Design the running surface of a wheel that takes power from a steel rail's flat web as a robot is towed past. It fits on a steel hub 88 mm across and 22 mm wide. The wheel's axis stands 49.6 mm from the web, and a spring holds the two together with 570 N. It must pull 160 N at 95 rpm in both directions, on a web wet with water and coal slurry. The spring slackens as the tyre wears, but its adjuster can restore the 570 N until 1.5 mm has worn away. Firedamp may be present, so it must not hold a static charge. Sixty a year, plus spares.

The pull asks for a friction of 160/570 = 0.28, which bare steel would not give on a wet web. I choose antistatic cast polyurethane: it grips, resists wear and leads charge away. At this volume it is turned from cast tube, without a mould.

The tyre is 100 mm across and 22 mm wide, so 570 N flattens it by 0.4 mm against the web. Its bore of 88.1 mm leaves room for glue on the hub and gives a wall of about 6 mm.

Slurry has to leave the contact, so three grooves, each 2 mm wide, run round it between four lands of 4 mm. The grooves are 1.5 mm deep, the same as the wear that the spring's adjuster can make up. It has to be reset as the tyre wears, or the force drops and the pull asks for more friction than 0.28. When they have gone, the tyre is due for replacement. Grip on a slurry-covered web is still to be tested.

CAD program (CadQuery, mm):

```python
"""Friction tyre."""

import cadquery as cq

EDGE = 0.5
FRICTION_D = 100
FRICTION_W = 22
BORE_D = 88.1
GROOVE_D = FRICTION_D - 3
GROOVE_W = 2
RIB_W = 4

tyre = (
    cq.Workplane("XY")
    .circle(FRICTION_D / 2)
    .circle(BORE_D / 2)
    .extrude(FRICTION_W)
    .faces("<Z or >Z")
    .edges()
    .chamfer(EDGE)
)

# three grooves drain water and slurry
for k in range(3):
    groove = (
        cq.Workplane("XY", origin=(0, 0, RIB_W + k * (RIB_W + GROOVE_W)))
        .circle(FRICTION_D / 2 + 1)
        .circle(GROOVE_D / 2)
        .extrude(GROOVE_W)
    )
    tyre = tyre.cut(groove)

result = tyre
```
